This is the upright wall of an open, round bath for glycol-water or ethanol at -30 °C. Datum: the bath's axis at the floor's top face, x right, angles anticlockwise from above.

The wall stands on a flat floor disc and is welded to it. A flat rim is welded on top, its underside at 320.2 mm. The return nozzle, 19 mm outside and 16 inside, is welded through the wall at 50°, 273 mm up, and the liquid stays below it. We need at least 53 L gross under the nozzle: 50 L of liquid and 3 L that the coil displaces. Two sleeves of 22.2 mm stand in the floor, the outer one centred 236 mm from the axis, and must stay inside with room to weld. Three upright strips, cut to suit, are welded to the wall's inside and hold a 9 kg coil. Outside, 25 mm of foam has to fit into a clear width of 627 mm. The bath is wiped out with ethanol. 500 a year, without press tools.

Since the liquid is only 0.27 m deep, strength is no issue: 2.7 kPa x 255 / 1.2 gives 0.6 MPa of hoop stress. Welding and corrosion decide, so the wall is 1.2 mm 304 sheet.

The inside diameter is 510 mm. The outer sleeve reaches 247 mm from the axis, which leaves 8 mm to the wall for its weld. With foam the bath is 562 mm across, well inside 627. Up to the bottom of the nozzle's bore, 265 mm high, it holds 54 L.

The sheet is laser-cut flat, rolled to a plain cylinder and closed by one TIG seam. The nozzle's hole, 19.15 mm, is cut in the flat, where its place is easy to hold; 0.15 mm of play lets the nozzle slide in and still weld without filling a gap. The edges stay square and plain for the welds to floor and rim. After welding the tank is passivated.

CAD program (CadQuery, mm):

```python
"""Tank shell."""

from math import cos, radians, sin
import cadquery as cq

SHEET = 1.2
BASE_T = 3
Z_TOP = 1171
Z_TANK_SHELF = 815
TANK_R = 255
FLOOR_T = 2
FOAM_T = 25
Z_FLOOR = Z_TANK_SHELF + FOAM_T + FLOOR_T
GASKET_GAP = 6.4
WELD_PLAY = 0.15
Z_RIM = Z_TOP - 2 * SHEET - GASKET_GAP
Z_INLET = 1115
PIPE_D = 19
RETURN_ANGLE = 50


def polar(r, angle, z=0):
    return cq.Vector(r * cos(radians(angle)), r * sin(radians(angle)), z)


shell = cq.Workplane("XY").circle(TANK_R + SHEET).circle(TANK_R).extrude(Z_RIM - Z_FLOOR)

inlet = cq.Plane(
    origin=polar(TANK_R, RETURN_ANGLE, Z_INLET - Z_FLOOR),
    xDir=(0, 0, 1),
    normal=polar(1, RETURN_ANGLE),
)
hole = cq.Workplane(inlet).circle((PIPE_D + WELD_PLAY) / 2).extrude(2 * BASE_T, both=True)

result = shell.cut(hole)
```
